Two steel coupling halves, 65 mm across, pass 18.6 N m steadily and 45.1 N m at peak, in both directions, through the elastic element wanted here. Each half has four jaws 17 mm long outside a 37 mm bore; put together, they leave eight radial gaps with parallel walls 7.9 mm apart, at 45 degree steps, and the faces at the jaws' roots stand at least 17 mm apart. It has to be free of backlash yet go in by hand, and 20,000 are needed a year.

No backlash means that the element must be slightly too thick for its gaps. Hand fitting limits how much. The eight legs are 8.0 mm thick at their middle plane, 0.1 mm over the gap, and taper by half a degree to both faces. Edges rounded by 2 mm lead them in.

Polyurethane of 98 Shore A is stiff enough for a servo axis and still gives. Four legs carry each direction: 45.1 N m / 4 / 24 mm = 470 N on about 123 mm² of flat flank, or 3.8 MPa.

A ring, 36 mm outside and 27 inside, joins the legs within the jaws' bore. The body is 15 mm thick. Pips 0.5 mm high on both faces keep it off the hubs and bring it to 16 mm, inside the 17 mm available. It is injection moulded, with the parting line at the middle plane where the legs are thickest.

The part in build123d (millimetres):

```python
"""Spider. Eight legs about the parting plane z = 0; low pips seat it on the hub's face."""

import math
from build123d import *

COUPLING_D = 65
JAWS = 4
LEG_W = 8
LEG_R = 2  # on the legs' edges
SPIDER = (27, 36, 15)  # bore, ring, thickness
PIP_H = 0.5

bore, ring, thick = SPIDER
with BuildPart() as spider:
    with BuildSketch() as star:
        with PolarLocations(0, JAWS, 0, 180):
            Rectangle(COUPLING_D, LEG_W)
        Circle(COUPLING_D / 2 - 0.3, mode=Mode.INTERSECT)
        fillet([v for v in star.vertices() if math.hypot(v.X, v.Y) > ring / 2], LEG_R + 0.5)
        Circle(ring / 2)
        Circle(bore / 2, mode=Mode.SUBTRACT)
    extrude(amount=thick / 2, taper=0.5)
    fillet(spider.faces().sort_by(Axis.Z)[-1].outer_wire().edges(), LEG_R)
    with Locations((0, 0, thick / 2)), PolarLocations(COUPLING_D / 2 - 6, JAWS):
        Cone(1.8, 1.3, PIP_H, align=(Align.CENTER, Align.CENTER, Align.MIN))
    mirror(about=Plane.XY)

result = spider.part
```
